Background: a robot's lifting deck is kept in place by two upright 25 mm posts that slide through plastic liners. This part holds one liner beside a chassis wall; 240 a year.

Requirements, from the post's axis and the liner's underside:
- The wall is upright, of 4 mm steel, with its face 22 mm from the axis.
- The liner is 43 × 44 mm and 12 mm thick. Four M5 screws hold it from above, at ±16 mm both ways.
- The post runs right down through the part and must not touch it. One of the two liners lets its post stand 3 mm to either side.
- Braking pushes the post with up to 700 N along the wall, cornering with 650 N across it.
- The liner's seat must be square to the wall.

The liner does the guiding, so the block only has to hold it square and stay clear of the post. A 32 mm bore leaves 3.5 mm round the post, and still 0.5 mm when it stands 3 mm aside.

The block is milled from 6061 aluminium, 44 mm high. A foot 76 mm wide and 13 mm thick lies on the wall, and a neck 44 mm wide carries the liner. Four M6 screws hold the foot, 60 mm apart along the wall. Cornering loads them most: 650 N pulls 28 mm above their middle, and their two rows are 26 mm apart, so the upper row takes 650/2 + 650 × 28/26 = 1.0 kN.

The liner's seat, the bore and the liner threads are made from the finished foot, because the foot decides how the liner stands. The neck leaves 3 mm beside the screw heads.

CAD program (CadQuery, mm):

```python
"""Guide block. The origin lies on the post's axis at the block's mid-height, 22 mm below the liner's underside; the wall is toward -x."""

import cadquery as cq

WEB_X = 174
WEB_T = 4
WEB_OUT = WEB_X + WEB_T
GUIDE_AT = (200, -110)
GUIDE_BLOCK_H = 44
GUIDE_SCREWS = (30, 13)
GUIDE_BORE = 32
GUIDE_W = 76
GUIDE_FOOT = 13
GUIDE_NECK = 22
LINER_SCREW = (16, 16)
LINER_THREAD = (5, 10)


def four(x, y):
    return [(x, y), (-x, y), (-x, -y), (x, -y)]


def both_sides(half):
    """An outline from its right half."""
    return [*half, *[(-x, y) for x, y in half[::-1]]]


def turned(*profile):
    """A round body from its half section, as (diameter, z)."""
    return (
        cq.Workplane("XZ")
        .polyline([(d / 2, z) for d, z in profile])
        .close()
        .revolve(360, (0, 0), (0, 1))
    )


PITCH = {3: 0.5, 4: 0.7, 5: 0.8, 6: 1, 8: 1.25, 10: 1.5, 12: 1.75, 16: 2}


def tapped(d, depth):
    """The room of a blind tapped hole below z = 0, with its run-out and drill point."""
    core, end = d - PITCH[d], -depth - 2 * PITCH[d]
    return turned((0, 0), (d, 0), (d, -depth), (core, -depth), (core, end), (0, end - 0.3 * core))


foot = WEB_OUT - GUIDE_AT[0]
outline = both_sides([
    (-GUIDE_W / 2, foot),
    (-GUIDE_W / 2, foot + GUIDE_FOOT),
    (-GUIDE_NECK, foot + GUIDE_FOOT),
    (-GUIDE_NECK, GUIDE_NECK),
])
screws = cq.Workplane("YZ").pushPoints(four(*GUIDE_SCREWS)).circle(3.3).extrude(foot)

block = (
    cq.Workplane("XY")
    .polyline([(y, x) for x, y in outline])
    .close()
    .extrude(GUIDE_BLOCK_H / 2, both=True)
    .faces(">Z")
    .workplane(origin=(0, 0, 0))
    .hole(GUIDE_BORE)
    .cut(screws)
)
for x, y in four(*LINER_SCREW):
    block = block.cut(tapped(*LINER_THREAD).translate((x, y, GUIDE_BLOCK_H / 2)))

result = block
```
